Each pad of a window cleaning robot hangs on one shaft, which leaves the gearbox on the wet side. Datum: the gear case's underside, z away from the glass, in mm.

- Bearings: two 688 (8 x 16 x 5), at z=−4 to 1 and z=15 to 20.
- Output gear: 7 thick, from z=4 to 11; bore 10.1 with two flats 8.6 apart.
- Pad wheel: hub from z=−13.5 to −6.4; bore 8.1 with two flats 5.1 apart. An M3 x 8 screw with a 1 mm washer holds it from below, and it must come off for service.
- Neighbouring wheel: passes 10.9 from the axis between z=12 and 18.
- Loads: 2.76 N m at peak in both directions, 133 N sideways at the gear, 21 N along the axis, 0.55 N m of tipping.
- Splashes of water and cleaner.
- 100,000 a year, two in each robot.

Water reaches the lower end, so the shaft is stainless; 303 also cuts freely. All diameters are turned in one chucking, which keeps both bearing seats true to each other. They are then ground to 8.006 mm for a light press fit. The lower bearing takes 133 x 10 / 19 = 70 N from the gear, and 0.55 / 0.019 = 29 N from tipping.

Between the bearings the shaft is 10 mm thick, which gives them shoulders. The gear sits on flats 8.5 mm apart, between a collar of 11.5 mm and a circlip, so it goes on from below.

The lower end has flats 5 mm apart that stop at z=−6.4. The wheel is clamped against that step: the shaft ends 0.3 mm inside the hub, so the screw pulls on the wheel and not on the shaft. The weakest place is here, round the M3 thread. Counted only on the 5 mm circle between the flats, the peak torque gives 2760 / 21.4 = 129 MPa; the real section is larger.

The part in CadQuery (millimetres):

```python
"""Output shaft."""

import cadquery as cq

GEAR_Z = 4
GEAR_T = 7
BEARING_BORE = 8
BEARING_W = 5
BEARING_Z = (-4, 15)
SHAFT_Z, SHAFT_SEAT_D, SHAFT_COLLAR_D, SEAT_FLATS = (-13.2, 19.8), 10, 11.5, 8.5
DRIVE_FLATS, DRIVE_Z, SHAFT_TAP_L, COLLAR_T = 5, -6.4, 9, 2.5


def turned(*points):
    """A body of revolution about z, from the (r, z) corners of its section."""
    return cq.Workplane("XZ").polyline(points).close().revolve(360, (0, 0, 0), (0, 1, 0))


GROOVE_Z, GROOVE_D = (GEAR_Z - 1.1, GEAR_Z), 8  # for circlip DIN 6799 8
SHAFT_STEPS = (BEARING_Z[0] + BEARING_W, GEAR_Z + GEAR_T + 0.2, GEAR_Z + GEAR_T + COLLAR_T, BEARING_Z[1])
SHAFT_JOURNAL_D, SHAFT_DRILL_L = BEARING_BORE + 0.006, SHAFT_TAP_L + 2  # ground to k5 for a 688 bearing

(foot, top), (seat, collar, neck, journal) = SHAFT_Z, SHAFT_STEPS
r, s, c, g = SHAFT_JOURNAL_D / 2, SHAFT_SEAT_D / 2, SHAFT_COLLAR_D / 2, GROOVE_D / 2
shaft = turned((1.5, foot), (r - 0.5, foot), (r, foot + 0.5), (r, seat), (s, seat), (s, GROOVE_Z[0]), (g, GROOVE_Z[0]), (g, GROOVE_Z[1]),
               (s, GROOVE_Z[1]), (s, collar), (c, collar), (c, neck), (s, neck), (s, journal), (r, journal), (r, top - 0.5), (r - 0.5, top),
               (0, top), (0, foot + SHAFT_DRILL_L + 0.75), (1.25, foot + SHAFT_DRILL_L), (1.25, foot + SHAFT_TAP_L), (1.5, foot + SHAFT_TAP_L))
for flats, end in ((DRIVE_FLATS, DRIVE_Z), (SEAT_FLATS, collar)):
    shaft = shaft.cut(
        cq.Workplane("XY", origin=(0, 0, foot))
        .pushPoints([(side * (flats / 2 + 3), 0) for side in (1, -1)])
        .rect(6, 20)
        .extrude(end - foot)
    )

result = shaft
```
